At the head of a gas-filled resin breaker pole, current has to turn from the fixed contact into the upper plug-in arm. This piece makes the turn. Measure from the resin's outer face, along the arm's axis.

- The arm, 38 mm round, butts on it 12 mm outside the face, held by one M12 screw that reaches 18 mm in.
- The contact's flat top, 52 mm across, is pressed up against it in the plane of the arm's axis, centred 96 mm inside the face.
- One central M12 stud, coarse thread, clamps the contact with 30 N·m and reaches 16 mm in.
- The resin ends 154 mm inside the face and must cover the piece there.
- 1250 A; 80 kA peak; 110 N·m from the arm in a fault.
- Gas at 2.8 bar must not creep along it.
- 3,000 a year.

The contact hangs from a single stud, so the terminal needs a flat seat and enough copper above it for a blind M12 thread. I turn it from copper ETP bar and mill the inner length to a half-round of 50 mm diameter. It has 25 mm of height above the flat. The thread is 19 mm deep and the drill goes to 22, which leaves about 2.5 mm closed. That holds only if a flat-bottomed cutter finishes the hole: an ordinary 118° drill point would reach 3.1 mm further and come through. A 44 mm bar would be drilled through.

The half-round has 982 mm², or 1.3 A/mm². It runs 126 mm into the resin, 30 past the contact's centre, so it spans the seat lengthwise and still leaves over 20 mm of resin behind.

Toward the outside, a full-round bead 3 mm high gives the resin a surface to shrink on and seal. The buried edges are rounded, and the contact faces are silvered.

The part in CadQuery (millimetres):

```python
"""Upper terminal. Z runs outward along the arm's axis from the resin's outer face; X points up in the pole."""

import cadquery as cq

BOSS_X = 96
UPPER_TERMINAL = (50, BOSS_X + 30)
STUB_OUT, STUB_IN = 12, 20  # the mould grips and seals on the terminal's stub
BEAD_TO, BEAD_H, BEAD_ROUND, TONGUE_ROUND, FLAT_ROUND = 34, 3, 2.5, 4, 2
PIN_TAP = (12, 19, 22)
ARM_D = 38
ARM_THREAD = 23
ARM_DRILL = 27
TAP_DRILL = {6: 5, 8: 6.8, 12: 10.2, 14: 13}


def tapped_hole(plane, origin, d, thread, drilled):
    """A blind thread under the given plane, as a solid to cut."""
    face = cq.Workplane(plane, origin=origin)
    return face.circle(d / 2).extrude(-thread).union(
        cq.Workplane(plane, origin=origin).circle(TAP_DRILL[d] / 2).extrude(-drilled)
    )


def terminal_blank(d, length):
    """A stub, a bead on which the resin shrinks gas-tight, and a half-round tongue; the buried edges are rounded."""
    r, bead = d / 2, d / 2 + BEAD_H
    tongue = (
        cq.Workplane("XZ")
        .moveTo(0, -BEAD_TO)
        .lineTo(r, -BEAD_TO)
        .lineTo(r, -length + TONGUE_ROUND)
        .tangentArcPoint((-TONGUE_ROUND, -TONGUE_ROUND))
        .lineTo(0, -length)
        .close()
        .revolve(360, (0, 0, 0), (0, 1, 0))
    )
    half = (
        cq.Workplane("XY", origin=(0, 0, -length - 1))
        .box(d, 2 * d, length + 2, centered=(False, True, False))
    )
    tongue = tongue.intersect(half).faces("<X").edges("not >Z").fillet(FLAT_ROUND)

    stub = (
        cq.Workplane("XZ")
        .moveTo(0, STUB_OUT)
        .lineTo(ARM_D / 2, STUB_OUT)
        .lineTo(ARM_D / 2, -STUB_IN + BEAD_ROUND)
        .tangentArcPoint((BEAD_ROUND, -BEAD_ROUND))
        .lineTo(bead - BEAD_ROUND, -STUB_IN)
        .tangentArcPoint((BEAD_ROUND, -BEAD_ROUND))
        .lineTo(bead, -BEAD_TO + BEAD_ROUND)
        .tangentArcPoint((-BEAD_ROUND, -BEAD_ROUND))
        .lineTo(0, -BEAD_TO)
        .close()
        .revolve(360, (0, 0, 0), (0, 1, 0))
    )
    return tongue.union(stub)


size = UPPER_TERMINAL
tap = PIN_TAP

result = (
    terminal_blank(*size)
    .cut(tapped_hole("XY", (0, 0, STUB_OUT), 12, ARM_THREAD, ARM_DRILL))
    .cut(tapped_hole("ZY", (0, 0, -BOSS_X), *tap))
)
```
